- Props the deck's edge, and gives a crane sling its hold on a 6.5 t rail cart.
- Datum: the girder web's outer face, x = 0; the deck's underside, z = 0.
- Girder flanges stand out 15 from the web, at z = 0 to -40 and -220 to -260.
- Skirt: inner face x = 156, outer face x = 168, lower edge z = -260. Girder, deck and skirt are weldable steel.
- The sling's shackle has a 22 mm pin. The sling leaves under the skirt's lower edge, then runs upward.
- Pull: 32 kN a sling. The four hang from a spreader beam, and two of them may carry everything.
- The deck also presses down with up to 20 kN, about 50 from the web.
- Keep above z = -450.
- 240 a year.

One plate does both jobs: a deck bracket with an eye hanging below the skirt. The eye is at x = 70, z = -350, so its 25 mm hole lies wholly below the skirt's edge and takes the 22 mm pin. The rim's radius is 48, and beside the hole 2 x 35.5 x 20 mm remains: 32 kN gives 23 MPa.

From there the sling pulls 36 degrees above the horizontal. That bends the root at the girder with 7.0 kN m. The root is 140 high and 20 thick, so it sees 107 MPa, plus 9 from direct pull. The deck's 20 kN adds only 1 kN m when it acts alone.

To run upward, the sling turns 54 degrees round the skirt's square lower edge, and then meets the deck's edge, 12 mm farther out. Under 32 kN a bare edge can cut the sling and drop the cart. So corner guards for both edges are asked of the lifting gear's designer: 120 wide and rounded to 40, twice the thickness of a 20 mm sling, with the skirt's guard standing out 15 below and outside. No cart is lifted without them.

The eye leaves room for them. A shackle with a 22 mm pin reaches about 105 from the pin's middle, and the sling runs straight for 127 before it bends round the skirt's guard. With the eye at x = 92, z = -297, the skirt's edge would be only 85 away, and the shackle would bear on it.

The root is a tongue with sniped corners, which slips between the flanges with 5 mm to spare and passes the girder's welds. S235 is plasma-cut; the eye is drilled, so the pin bears on a clean round hole.

CAD program (build123d, mm):

```python
"""Lifting lug."""

from functools import cache
from build123d import *

TREAD_R = 200
FLANGE_R = 220
RAIL_Z = FLANGE_R - TREAD_R
DECK_W = 1800
DECK_T = 15
LIP = 12
DECK_Z = RAIL_Z + 600
UNDER_Z = DECK_Z - DECK_T
SKIRT_T = 12
FRAME_H = 260
FRAME_Z = UNDER_Z - FRAME_H
SKIRT_X = DECK_W / 2 - LIP - SKIRT_T
WEB_T = 20
FLAT_T = 40
GIRDER_X = 595
GIRDER_W = 280
GIRDER_BOX = 250
GIRDER_LIP = (GIRDER_W - GIRDER_BOX) / 2
OUTRIGGER_L = SKIRT_X - GIRDER_X - GIRDER_BOX / 2
SNIPE = 20
ROOT_GAP = 2
LUG_X, LUG_Z, LUG_R, LUG_HOLE = 790, RAIL_Z + 235, 48, 25  # the shackle ends before the sling bends round the skirt's corner guard


def outline(points, rounds=()):
    """A polygon; rounds: (corner, radius) for each corner that is rounded."""
    with BuildSketch() as sketch:
        Polygon(*points, align=None)
        for corner, radius in rounds:
            fillet(sketch.vertices().sort_by_distance((*corner, 0))[0], radius)
    return sketch.sketch


def outrigger_outline():
    """Its sniped tongue passes the girder's welds, and goes in between the flanges with 5 to spare above and below."""
    notch, tip = GIRDER_LIP + ROOT_GAP, FLAT_T + SNIPE
    return outline([(0, -tip), (0, tip - FRAME_H), (notch, tip - notch - FRAME_H), (notch, -FRAME_H),
                    (OUTRIGGER_L, -FRAME_H), (OUTRIGGER_L, 0), (notch, 0), (notch, notch - tip)])


LUG_EYE = (LUG_X - GIRDER_X - GIRDER_BOX / 2, LUG_Z - UNDER_Z)


@cache
def make_lifting_lug():
    """An outrigger whose eye hangs below the skirt."""
    with BuildPart() as part:
        with BuildSketch():
            add(outrigger_outline())
            with Locations(LUG_EYE):
                Circle(LUG_R)
                Rectangle(2 * LUG_R, FRAME_Z - LUG_Z, align=(Align.CENTER, Align.MIN))
                Circle(LUG_HOLE / 2, mode=Mode.SUBTRACT)
        extrude(amount=WEB_T / 2, both=True)
    return part.part


result = make_lifting_lug()
```
